- Carries the turning lever of a door latch and stops it after a quarter turn, when it hangs down.
- Datum: the lever's axis and the door's steel-faced front. The face ends 19.3 from the axis, on the keeper side.
- Two M4 countersunk screws, 17.5 above and below the axis, go through the door. The lever sweeps flat over them.
- Lever journal: 5.9 across and 2.5 long. On its end sit a spring washer, 11 across and pressed to 0.7, then a 12 x 1 washer and a riveted head 1 high.
- The lever is hollow above its underside. A radial web, 2.6 thick, joins its journal post to the nose wall. The nose points to the keeper when latched, and up when the lever hangs down. Free room round the axis: radius 6.7.
- Loads: 100 N pull from the gasket; 100 N, a hand's full force, at the lever's tip, 53 out, against the stop.
- 2,000 a year, handled daily.

Behind the bearing wall the washers and riveted head stack up to 0.7 + 1 + 1 = 2.7 mm. A pocket 3.2 mm deep hides them against the door, and a 1.8 mm wall above it carries the 6.1 mm bore. That makes the base 5 mm thick. Its outline is 19 x 50 mm.

The stop goes inside the hollow lever, where nobody sees it or catches a finger. It is a collar, 12.6 mm across and 4 high, with a gap in which the lever's web swings. A push of 100 N at 53 mm is 5.3 N m. At a mean radius of 4.9 mm that is 1,080 N on about 11.4 mm², or 95 MPa, which zinc can take.

Pocket, collar and screw seats all come out of one die casting, with 2 degrees of draft outside and 4 in the pocket. The seats are 9.2 mm wide, so the screw heads lie 0.4 mm below the face and the lever passes over them.

CAD program (CadQuery, mm):

```python
"""Latch base."""

from math import radians, tan
import cadquery as cq

M4_CLEAR = 4.5
SEAT_D = {3: 6.5, 4: 9.2}
DRAFT = 2
CAST_R = 0.5
BASE_W, BASE_H, BASE_T, BASE_SCREW, BASE_WALL = 19, 50, 5, 17.5, 1.8
BASE_POCKET = (14.5, 22)
JOURNAL_D = 5.9
JOURNAL_PLAY = 0.2
COLLAR_D, COLLAR_BORE, COLLAR_H, WEB_T, WEB_PLAY = 12.6, 6.9, 4, 2.6, 0.4  # quarter-turn stop inside the lever


def rounded_block(w, h, r, height, taper, top_r):
    """A drafted block with rounded corners and a rounded top edge."""
    return (
        cq.Workplane("XY")
        .placeSketch(cq.Sketch().rect(w, h).vertices().fillet(r))
        .extrude(height, taper=taper)
        .faces(">Z")
        .edges()
        .fillet(top_r)
    )


def screw_seat(top):
    """A cast hole for a DIN 965 M4 countersunk screw, with draft."""
    r, lean = M4_CLEAR / 2, tan(radians(DRAFT))
    neck = top - (SEAT_D[4] / 2 - r)
    return (
        cq.Workplane("XZ")
        .polyline([(0, 0), (r - neck * lean, 0), (r, neck), (SEAT_D[4] / 2, top), (0, top)])
        .close()
        .revolve(360, (0, 0), (0, 1))
    )


def base_pocket():
    return rounded_block(*BASE_POCKET, 3, BASE_T - BASE_WALL, 2 * DRAFT, CAST_R)


base = rounded_block(BASE_W, BASE_H, 3, BASE_T, DRAFT, 1.2).cut(base_pocket())
for y in (BASE_SCREW, -BASE_SCREW):
    base = base.cut(screw_seat(BASE_T).translate((0, y, 0)))
base = base.cut(cq.Workplane("XY").circle((JOURNAL_D + JOURNAL_PLAY) / 2).extrude(BASE_T))

# the lever's web swings in the collar's gap
gap_x, gap_y = -WEB_T / 2, -WEB_T / 2 - WEB_PLAY
collar_profile = (
    cq.Sketch()
    .circle(COLLAR_D / 2)
    .circle(COLLAR_BORE / 2, mode="s")
    .push([((gap_x + COLLAR_D) / 2, (gap_y + COLLAR_D) / 2)])
    .rect(COLLAR_D - gap_x, COLLAR_D - gap_y, mode="s")
    .reset()
)
collar = (
    cq.Workplane("XY", origin=(0, 0, BASE_T))
    .placeSketch(collar_profile)
    .extrude(COLLAR_H, taper=DRAFT)
)

result = base.union(collar)
```
